- Closes the rear of a square vacuum chamber and carries its connections. Full vacuum inside: 2.0 kN on the wall.
- Datum: centre of the outer face, seen from behind, x right, y up.
- Chamber body: 148 mm square outside, 4 mm walls, corner radius 16 outside and 12 inside; joined for good and leak-tight, with no crevice inside.
- Two tubes of 19 mm at (±38, -38) and one of 6 mm at (-60, 60), also joined for good.
- RF feedthrough at (0, 26): a 15 mm neck passes through; a 20 x 2 O-ring seals on the outer face; its housing is held by three M4 screws on a 54 mm circle, one at the top, against a 650 N spring.
- Support bracket: M4 at (±15, -62). Thermal switch: M3 at (-42, 26).
- Oxygen plasma inside, wall up to 75 °C.
- 200 a year.

Screws must hold from outside without opening a path into the vacuum. That sets the thickness. An M4 thread of 7.5 mm, with its drill running 2.1 mm deeper, leaves 2.4 mm in a 12 mm plate. For pressure alone 4 mm would do: about 38 MPa. With 12 mm it is about 4 MPa, so the face under the O-ring stays flat.

A 12 mm plate welded straight to 4 mm walls would leave a crevice or a poorly fused root. So the inside is hollowed by 3 mm, which leaves a lip with the same section and radii as the body. Two equal 4 mm edges can be butt welded right through from outside.

The material is 304, which welds well and stands oxygen plasma. The blank is laser cut, then milled. Tube holes have 0.1 mm of play for welding. The feedthrough's hole is 16 mm. Round it runs a face groove, 20 to 25.6 mm across and 1.5 deep, which squeezes the O-ring by 25%.

The model, in build123d:

```python
"""Chamber back. Its lip has the section of the chamber body, so that a butt weld from outside fuses right through and leaves no crevice."""

import math
from build123d import *

HANGING = (Align.CENTER, Align.CENTER, Align.MAX)


def bolt_circle(d, count, start=90):
    return [(d / 2 * math.cos(a), d / 2 * math.sin(a)) for a in (math.radians(start + 360 * k / count) for k in range(count))]


PITCH = {2.5: 0.45, 3: 0.5, 4: 0.7, 5: 0.8, 6: 1}  # ISO 261
HOSE_D = 6
KF_TUBE = 19
BORE = 140
BORE_R = 12
WALL = 4
NECK = BORE + 2 * WALL
BACK_T, BACK_LIP, BACK_TAP, WELD_PLAY = 12, 3, 7.5, 0.1
PUMP_AT, GAUGE_AT, FEED_AT, GAS_AT, WALL_CUTOUT_AT = (-38, -38), (38, -38), (0, 26), (-60, 60), (-42, 26)  # seen from behind
BACK_HOLES = [(-15, -62), (15, -62)]
FEED_HOLE = 16
WALL_SEAL = 20
FEED_CORD = 2
CAN_HOLES = bolt_circle(54, 3)


def spots(place, points, z=0):
    return [place * Pos(x, y, z) for x, y in points]


def holes(place, points, d, depth):
    """Holes that go in against the z of place."""
    with Locations(*spots(place, points)):
        Cylinder(d / 2, depth, align=HANGING, mode=Mode.SUBTRACT)


def hole(place, d, depth):
    holes(place, [(0, 0)], d, depth)


def tap_drill(d, pitch=None):
    return round(20 * (d - (pitch or PITCH[d]))) / 20


def tapped(place, points, d, depth, pitch=None):
    """Blind threads, drilled three pitches deeper."""
    holes(place, points, d, depth)
    holes(place, points, tap_drill(d, pitch), depth + 3 * (pitch or PITCH[d]))


def windows(place, points, w, h, depth, r=0.5):
    with BuildSketch(Plane(place)) as cut:
        with Locations(*points):
            RectangleRounded(w, h, r)
    extrude(cut.sketch, amount=-depth, mode=Mode.SUBTRACT)


def turned(*points, place=Location(), mode=Mode.ADD):
    """Revolves an outline of (diameter, z) about the z of place."""
    with BuildSketch(Plane(place * Plane.XZ.location)) as section:
        Polygon(*[(d / 2, z) for d, z in points], align=None)
    revolve(section.sketch, Axis(place), mode=mode)


def gland(bore, cord, squeeze=0.25):
    """Outside diameter and depth of a face groove for an O-ring."""
    return round(bore + 2.8 * cord, 1), round((1 - squeeze) * cord, 1)


def seal_groove(place, bore, *ring):
    """Its inner wall backs the O-ring on the vacuum side."""
    outer, depth = gland(bore, *ring)
    turned((bore, 0), (outer, 0), (outer, -depth), (bore, -depth), place=place, mode=Mode.SUBTRACT)


with BuildPart() as back:
    with BuildSketch():
        RectangleRounded(NECK, NECK, BORE_R + WALL)
    extrude(amount=-BACK_T - BACK_LIP)
    windows(Pos(0, 0, -BACK_T), [(0, 0)], BORE, BORE, BACK_LIP, BORE_R)
    holes(Pos(), [PUMP_AT, GAUGE_AT], KF_TUBE + WELD_PLAY, BACK_T)
    hole(Pos(*FEED_AT), FEED_HOLE, BACK_T)
    seal_groove(Pos(*FEED_AT), WALL_SEAL, FEED_CORD)
    hole(Pos(*GAS_AT), HOSE_D + WELD_PLAY, BACK_T)
    tapped(Pos(*FEED_AT), CAN_HOLES, 4, BACK_TAP)
    tapped(Pos(), BACK_HOLES, 4, BACK_TAP)
    tapped(Pos(), [WALL_CUTOUT_AT], 3, BACK_TAP)

result = back.part
```
